- Holds a worm, its two bearings and its motor beside a worm wheel. The same part serves two joints of a robot arm.
- Datum: the worm's axis where it passes the wheel's axis, x away from the wheel, y toward the motor.
- Bearings, angular contact: 12 x 28 x 8 from y -35 to -27, with a 0.5 shim behind it, and 15 x 32 x 9 from y 29 to 38.
- Motor: flange 44 square at y 40, a 32 spigot 2 long that holds the bearing, four M3 screws at ±17.5.
- Worm 21 across. Wheels: axis at x -46.5 and 79.5 across, or x -39 and 64.5 across.
- It stands on a flat aluminium plate 22 below the worm's axis, and must return to the same centre distance after removal.
- Worst load: 3.3 kN along the worm, either way, and 1.2 kN away from the wheel.
- Ten a year.

Mesh and bearings depend on one straight bore, so that comes first. In a solid block of 6061-T6, 44 mm high, I bore 32, 28 and 21 mm in steps from the motor's end, in one set-up. The outline is milled afterwards.

The 21 mm step leaves a lip 3 mm thick behind the shim. Thrust toward it shears π x 28 x 3 = 264 mm², about 13 MPa. Thrust the other way goes through the motor's spigot into four M3 screws, 0.8 kN each.

A scallop of radius 41 opens the side toward the wheel and reaches x -5.5. Both wheels come to x -6.75, so one carrier clears either.

The fixings to the plate stand in a row at x 21, beyond the bore: three M6 screws with sunk heads, and between them two 8 mm dowels in reamed holes. The dowels bring back the centre distance and take the thrust, 1.65 kN each along the worm. It comes in where the teeth meet, 9 mm from the worm's axis and 30 mm beside their row, and they stand 26 mm apart, so it also twists the block and puts 3.3 x 30 / 26 = 3.8 kN across each. The push away from the wheel adds 0.7 kN to the worse one, which then carries 4.8 kN in all, 95 MPa in shear. A steel dowel bears that. The block's back is at x 29, which leaves 4 mm beside them.

CAD program (build123d, mm):

```python
"""Small worm carrier. x and y as in the brief; z = 0 is the plate it stands on, so the worm's axis lies at z = 22."""

from collections import namedtuple
from build123d import *

PITCH = {3: 0.5, 4: 0.7, 5: 0.8, 6: 1.0, 8: 1.25, 10: 1.5}
CLEARANCE = {3: 3.4, 4: 4.5, 5: 5.5, 6: 6.6, 8: 9.0, 10: 11.0}
CAP_HEAD = {3: 5.5, 4: 7, 5: 8.5, 6: 10, 8: 13, 10: 16}
BEARINGS = {"6001": (12, 28, 8), "6007": (35, 62, 14), "6205": (25, 52, 15), "6805": (25, 37, 7), "6900": (10, 22, 6),
            "7001": (12, 28, 8), "7002": (15, 32, 9), "7004": (20, 42, 12), "7202": (15, 35, 11), "32010": (50, 80, 20)}
SLIP = 0.02  # added to the dowel holes, so that the carrier slides on its dowels
LEAD_IN = 0.5  # chamfer at the mouth of a milled seat or a reamed hole
DOWEL_D = 8
LIGHT_PRESS = 0.02
WORM_SHIM = 0.5
Worm = namedtuple("Worm", "module pitch_d thread neck collar_d collar_at tail tail_at head head_at shaft half scallop back bolt bolts dowels dowel_long flange_screw flange_length spigot pin pin_long")
SMALL_WORM = Worm(1.5, 18, 11, 13.8, 20, 19, "7001", 27, "7002", 29, 8, 22, 41, 29, 6, (-28, -2, 24), (-15, 11), 50, 3, 10, 2, 3, 14)
HIGH = (Align.CENTER, Align.CENTER, Align.MAX)


def frame(origin, x, z):
    return Plane(origin, x_dir=x, z_dir=z).location


def on_top(spots, z):
    return [Pos(x, y, z) for x, y in spots]


def outline(points, radius=0):
    """A polygon whose corners are rounded by radius, or by a third number in the point."""
    points = points if sum(a[0] * b[1] - a[1] * b[0] for a, b in zip(points, points[1:] + points[:1])) > 0 else points[::-1]
    face = Face(Wire.make_polygon([p[:2] for p in points]))
    for p in points:
        if r := p[2] if len(p) > 2 else radius:
            face = face.fillet_2d(r, [face.vertices().sort_by_distance(p[:2])[0]])
    return face


def drill(d, places, depth):
    """Holes that run in from each place, against its z."""
    with Locations(*places):
        Cylinder(d / 2, depth, align=HIGH, mode=Mode.SUBTRACT)


def bore(d, places, depth):
    """Holes with a lead-in, for what is pressed or pushed in."""
    drill(d, places, depth)
    with Locations(*places):
        Cone(d / 2, d / 2 + LEAD_IN, LEAD_IN, align=HIGH, mode=Mode.SUBTRACT)


def tap(m, places, depth):
    """Blind threads, drilled three pitches deeper."""
    drill(m, places, depth)
    drill(round(m - PITCH[m] + 0.01, 1), places, depth + 3 * PITCH[m])


def carrier_bolts(worm, distance=0):
    """Where a worm carrier's screws lie; x runs from the worm's axis, as the distance stays 0 here."""
    return [(distance + worm.back - worm.bolt - 2, y) for y in worm.bolts]


def carrier_dowels(worm, distance=0):
    return [(carrier_bolts(worm, distance)[0][0], y) for y in worm.dowels]


def motor_face(worm):
    return worm.head_at + BEARINGS[worm.head][2] + worm.spigot


def flange_spots(worm):
    return [(x * (worm.half - worm.flange_screw / 2 - 3), y * (worm.half - worm.flange_screw / 2 - 3)) for x in (-1, 1) for y in (-1, 1)]


worm = SMALL_WORM

(_, tail, tail_wide), (_, head, _) = BEARINGS[worm.tail], BEARINGS[worm.head]
face, end, high = motor_face(worm), -worm.tail_at - tail_wide - WORM_SHIM - 3, 2 * worm.half
mouth = frame((0, face, worm.half), (1, 0, 0), (0, 1, 0))
with BuildPart() as carrier:
    with BuildSketch():
        add(outline([(worm.back, end, 3), (worm.back, face), (-worm.half, face), (-worm.half, 0), (-tail / 2 - 3, 0), (-tail / 2 - 3, end, 3)]))
        with Locations((-worm.scallop - worm.pitch_d / 2 + worm.module + 2, 0)):
            Circle(worm.scallop, mode=Mode.SUBTRACT)
    extrude(amount=high)
    bore(head, [mouth], face - worm.head_at + 1)
    bore(tail - LIGHT_PRESS, [mouth * Pos(0, 0, worm.head_at - face - 1)], worm.head_at - 1 + worm.tail_at + tail_wide + WORM_SHIM)
    drill(tail - 7, [mouth], face - end)
    tap(worm.flange_screw, [mouth * Pos(p) for p in flange_spots(worm)], worm.flange_length - 3)
    drill(CLEARANCE[worm.bolt], on_top(carrier_bolts(worm), high), high)
    drill(CAP_HEAD[worm.bolt] + 1, on_top(carrier_bolts(worm), high), worm.bolt)
    bore(DOWEL_D + SLIP, on_top(carrier_dowels(worm), high), high)

result = carrier.part
```
